Design the arm that passes a micro servo's torque to a ball link, 30,000 a year, for model helicopters at up to 60 °C. The links need 1.6 mm holes at 11.5 and 14 mm from the shaft's axis, and at stall the outer one pulls sideways with 28 N (0.39 N m). The steel shaft stands 3.3 mm out of a boss on the case and has 20 spline teeth, 4.95 mm over the tips and 4.35 mm over the roots at the foot, narrowing by 0.5° a side toward its end, where an M2 thread 4.6 mm deep takes an M2 × 5 screw with a head 4.6 mm across and 1.2 mm high. At the foot the teeth have straight flanks between tip lands 0.2 of a pitch wide and root flats 0.15 of a pitch wide.

Glass-filled PA6 is stiff and light enough, and injection moulding forms the splined socket on a core pin at no extra step.

The socket is 3.0 mm deep, so the hub stops on the shaft's end and hangs 0.3 mm clear of the boss. It is cut 0.04 mm under the spline's size. The shaft's taper lets it start freely and tighten near the foot. A 1.0 mm web above the socket takes the screw, which then reaches 4.0 mm into the shaft. Its head sits in a recess 5.8 mm across and 0.6 mm deep.

The hub is 7.5 mm across, with about 1.3 mm of wall around the spline teeth. From it a blade 1.9 mm thick tapers to a tip 5 mm wide, following the bending moment. Where it leaves the hub it is 6.9 mm wide, and 28 N at 10.25 mm gives about 19 MPa. At the inner hole the stress is lower, even with 1.6 mm of width missing.

The part in build123d (millimetres):

```python
"""Arm."""

import math
from build123d import *

LEAD_IN = 0.2
SPLINE_D = 4.95
SPLINE_ROOT_D = 4.35
SPLINE_TEETH = 20
SPLINE_LAND, SPLINE_VALLEY = 0.2, 0.15  # shares of one pitch
ARM_HUB_D, ARM_HUB_H, ARM_T, ARM_EDGE_R = 7.5, 4.6, 1.9, 0.25
ARM_RIM_RADII, ARM_RIM_H, ARM_BLEND_R = (3.45, 3.25), 0.4, 0.15
ARM_HOLES, ARM_HOLE_D, ARM_TIP_X, ARM_TIP_R = (11.5, 14), 1.6, 14.3, 2.5
ARM_SOCKET_DEPTH, ARM_SOCKET_GRIP = 3.0, 0.04  # snug on the spline
ARM_RECESS_D, ARM_RECESS_DEPTH, ARM_BORE_D = 5.8, 0.6, 2.2
UP = (Align.CENTER, Align.CENTER, Align.MIN)


def level(z):
    return Plane.XY.offset(z)


def polar(radius, degrees):
    return radius * math.cos(math.radians(degrees)), radius * math.sin(math.radians(degrees))


def spline_outline(play=0.0):
    step = 360 / SPLINE_TEETH
    tip_r, root_r = (SPLINE_D + play) / 2, (SPLINE_ROOT_D + play) / 2
    tooth = [(tip_r, -SPLINE_LAND / 2), (tip_r, SPLINE_LAND / 2), (root_r, (1 - SPLINE_VALLEY) / 2), (root_r, (1 + SPLINE_VALLEY) / 2)]
    with BuildSketch(mode=Mode.PRIVATE) as outline:
        Polygon(*[polar(r, (k + share) * step) for k in range(SPLINE_TEETH) for r, share in tooth], align=None)
    return outline.sketch


def cut_lead_in(diameter, size=LEAD_IN):
    """Chamfers the mouth of a seat that reaches up from the current location."""
    Cone(diameter / 2 + size, diameter / 2 - size, 2 * size, align=UP, mode=Mode.SUBTRACT)


arm_top = ARM_HUB_H - ARM_RIM_H
with BuildPart() as arm:
    with BuildSketch(level(arm_top - ARM_T)):
        lean = math.degrees(math.acos((ARM_HUB_D / 2 - ARM_TIP_R) / ARM_TIP_X))
        (hx, hy), (tx, ty) = polar(ARM_HUB_D / 2, lean), polar(ARM_TIP_R, lean)
        with BuildLine():
            ThreePointArc((hx, hy), (-ARM_HUB_D / 2, 0), (hx, -hy))
            Line((hx, -hy), (ARM_TIP_X + tx, -ty))
            ThreePointArc((ARM_TIP_X + tx, -ty), (ARM_TIP_X + ARM_TIP_R, 0), (ARM_TIP_X + tx, ty))
            Line((ARM_TIP_X + tx, ty), (hx, hy))
        make_face()
    extrude(amount=ARM_T)
    fillet(arm.edges().group_by(Axis.Z)[-1], ARM_EDGE_R)
    Cylinder(ARM_HUB_D / 2, arm_top - ARM_T, align=UP)
    with Locations((0, 0, arm_top)):
        Cone(*ARM_RIM_RADII, ARM_RIM_H, align=UP)
    with Locations((0, 0, ARM_HUB_H)):
        CounterBoreHole(ARM_BORE_D / 2, ARM_RECESS_D / 2, ARM_RECESS_DEPTH)
    rim_edges = arm.edges().filter_by(GeomType.CIRCLE).filter_by(lambda e: e.center().Z > ARM_HUB_H - ARM_RECESS_DEPTH - 0.01 and e.radius > ARM_BORE_D)
    fillet([e for e in rim_edges if e.radius < ARM_RIM_RADII[1] + 0.01 and e.is_closed], ARM_BLEND_R)
    extrude(spline_outline(-ARM_SOCKET_GRIP), ARM_SOCKET_DEPTH, dir=(0, 0, 1), mode=Mode.SUBTRACT)
    cut_lead_in(SPLINE_D - LEAD_IN)
    with Locations(*[(x, 0) for x in ARM_HOLES]):
        Hole(ARM_HOLE_D / 2)

result = arm.part
```
